The user of a small depth gauge steadies its body with the thumb while moving the sliding bar. The body is smooth there, so it needs a fixed thumb rest.

1. Mounting: an M2.5 × 0.45 thread, right through a side wall 4.5 mm thick. The bar slides along the wall's inner face and must never be touched.
2. Seat: the side of the body is 6.5 mm high with 0.3 mm chamfers. The hole's axis is 3.32 mm above the back edge and 5 mm from the body's rear end.
3. Load: 20 N from the thumb, sideways at the outer end, without bending or working loose.
4. Surroundings: oil, and coolant that is wiped off.
5. Quantity: 3,000 a year, at low cost.

This is a plain turned part, so free-cutting steel 11SMnPb30 keeps the cost down. It is blackened, and oil does the rest against rust.

The flat of the body's side reaches 2.88 mm from the axis on its nearer side. A shoulder 5.5 mm across therefore seats fully on it. The knob stands 3.3 mm out: a 1.5 mm rim, then a cone down to 2.2 mm, which the parting blade forms as it cuts the piece off.

The stud is 4 mm long in a 4.5 mm wall, so with the shoulder tight it ends 0.5 mm short of the bar. A neck 1.9 mm across and 1 mm long under the shoulder lets it seat flat. That neck is the weakest section: 20 N × 4.3 mm on 0.67 mm³ gives about 130 MPa, which this steel carries.

A tight shoulder alone can work loose under a thumb that pushes again and again. The thread is therefore degreased and fitted with a drop of medium-strength threadlocker, which withstands oil and coolant. The hole is open to the bar's slot, so any surplus is wiped off there, and the bar goes in only after the threadlocker has set.

The model, in CadQuery:

```python
"""Thumb knob. Origin: middle of the shoulder."""

import cadquery as cq

STUD = dict(d=2.5, length=4, neck_d=1.9, neck_l=1, point_d=1.8)  # ends 0.5 short of the beam
KNOB_D, KNOB_H, KNOB_RIM, KNOB_TOP_D = 5.5, 3.3, 1.5, 2.2  # a fixed thumb rest, seated tight on its shoulder


def half_section(d, length, neck_d, neck_l, point_d):
    """A stem below z = 0, from its flat end up to the shoulder."""
    return [(0, -length), (point_d / 2, -length), (d / 2, (d - point_d) / 2 - length),
            (d / 2, -neck_l - (d - neck_d) / 2), (neck_d / 2, -neck_l), (neck_d / 2, 0)]


knob = (
    cq.Workplane("XZ")
    .polyline([*half_section(**STUD), (KNOB_D / 2, 0), (KNOB_D / 2, KNOB_RIM), (KNOB_TOP_D / 2, KNOB_H),
               (0, KNOB_H)])
    .close()
    .revolve(360, (0, 0, 0), (0, 1, 0))
)

result = knob
```
